The outer face of a laboratory robot's upper arm needs a smooth cover that hides screws and nuts and survives knocks in shipping. The arm's rim is the datum: round ends of 65 and 50 mm radius, 240 mm apart, with bowed flanks between, the rear one convex at 520 mm radius and the front one hollow at 450. On the rim lies a 4 mm plate, set in 3.6 mm from the outline, with screw heads and two M8 nuts on it. On each of the two axes a rod ends 14 mm above the rim with an M4 thread, the only points to fasten to. The cover carries no load but a hand's push. Make 120 a year.

This is a large, plain shell with no ribs or bosses, and only 120 a year are wanted. Vacuum forming in ABS suits that: the tool is cheap, and ABS takes knocks. The sheet is 2.5 mm, trimmed and drilled after forming. It stretches to about 1.3 times its area, so the walls, drawn at 2.5 throughout, come out near 2 on average. The tool is a male one, so the inside keeps its sizes all the same.

The skirt follows the arm's outline and stops 0.4 above the rim, so the edges don't grind together. It leans in slightly up to a knee 8 mm above the rim, then a bevel leads to the top. The knee is rounded at 7 mm, which keeps the sheet from thinning there. The top stands 22 above the rim and falls gently toward both ends from a crease, so it is stiffer than a flat panel.

Over each rod a cone is sunk into the top. Its underside rests on the rod's end, 14 above the rim, so the M4 screw clamps plastic against metal and can't pull the shell in. The two screws stop the cover from shifting, with 0.25 of play each way in their 4.5 holes. The plate's edge lies 0.8 to 1.1 inside the skirt and only backs it when it is knocked in.

CAD program (CadQuery, mm):

```python
"""Right arm cover.

The origin is on the axis of the arm's 65 mm end, in the arm's middle plane; z runs to the 50 mm end. The rim lies at y = -104, and the cover's outside looks to -y.
"""

import math
import cadquery as cq

X = cq.Vector(1, 0, 0)
Y = cq.Vector(0, 1, 0)
UPPER_ARM = 240
CLEAR = {1.6: 1.8, 2: 2.4, 3: 3.4, 4: 4.5, 5: 5.5, 6: 6.6, 8: 9}
ARM_R2, ARM_R3, ARM_BACK_R, ARM_FRONT_R = 65, 50, 520, 450
ARM_RIM_Y = 104
COVER_T, COVER_SEAM, COVER_KNEE, COVER_Y, COVER_BEVEL, COVER_CREASE = 2.5, 0.4, 112, 126, 17, 38
DIMPLE_D = 14
DIMPLE_Y = 120.5
COVER_HOLES = [(0, 0), (0, UPPER_ARM)]


def arm_arcs(inset):
    """The bowed outline of the upper arm as four tangent arcs (start, middle, end), in x and z."""
    def centre(a, b):
        z = (a * a - b * b + UPPER_ARM ** 2) / (2 * UPPER_ARM)
        return cq.Vector(math.sqrt(a * a - z * z), z, 0)

    low, high, r2, r3 = cq.Vector(0, 0, 0), cq.Vector(0, UPPER_ARM, 0), ARM_R2 - inset, ARM_R3 - inset
    back, front = centre(ARM_BACK_R - ARM_R2, ARM_BACK_R - ARM_R3), centre(ARM_FRONT_R + ARM_R2, ARM_FRONT_R + ARM_R3)
    a, b = low + (low - back).normalized() * r2, low + (front - low).normalized() * r2
    c, d = high + (front - high).normalized() * r3, high + (high - back).normalized() * r3
    return [(a, low - Y * r2, b), (b, front - X * (ARM_FRONT_R + inset), c),
            (c, high + Y * r3, d), (d, back - X * (ARM_BACK_R - inset), a)]


def arm_outline(inset, y):
    arcs = arm_arcs(inset)
    start = arcs[0][0]
    outline = cq.Workplane("XZ", origin=(0, y, 0)).moveTo(start.x, start.y)
    for _, middle, end in arcs:
        outline = outline.threePointArc((middle.x, middle.y), (end.x, end.y))
    return outline.close().val()


def arm_cover_skin(inset=0, rim=ARM_RIM_Y + COVER_SEAM):
    """With an inset, the room inside it."""
    top, knee = COVER_Y - inset, COVER_KNEE - 0.45 * inset
    slope = COVER_BEVEL / (COVER_Y - COVER_KNEE)
    body = cq.Solid.makeLoft([
        arm_outline(inset + (rim - ARM_RIM_Y) * 0.07, -rim),
        arm_outline(inset + 0.5, -knee),
        arm_outline(inset + 0.5 + slope * (top + 1 - knee), -(top + 1)),
    ], True)
    skin = (
        cq.Workplane(obj=body)
        .edges().filter(lambda e: abs(e.Center().y + knee) < 0.01)
        .fillet(7 - inset)
    )
    above = (
        cq.Workplane("YZ")
        .polyline([(-(top - 2), -ARM_R2), (-top, COVER_CREASE), (-(top - 1.5), UPPER_ARM + ARM_R3),
                   (-(top + 9), UPPER_ARM + ARM_R3), (-(top + 9), -ARM_R2)])
        .close()
        .extrude(2 * ARM_R2, both=True)
    )
    skin = skin.cut(above)
    for x, z in COVER_HOLES:
        dimple = cq.Solid.makeCone(
            DIMPLE_D / 2 - 2 + 0.6 * inset, DIMPLE_D / 2 + 2 + 0.6 * inset, 8,
            pnt=cq.Vector(x, inset - DIMPLE_Y, z), dir=cq.Vector(0, -1, 0),
        )
        skin = skin.cut(cq.Workplane(obj=dimple))
    return skin


holes = (
    cq.Workplane("XZ", origin=(0, -DIMPLE_Y, 0))
    .pushPoints(COVER_HOLES)
    .circle(CLEAR[4] / 2)
    .extrude(-COVER_T)
)

result = arm_cover_skin().cut(arm_cover_skin(COVER_T, ARM_RIM_Y - 1)).cut(holes)
```
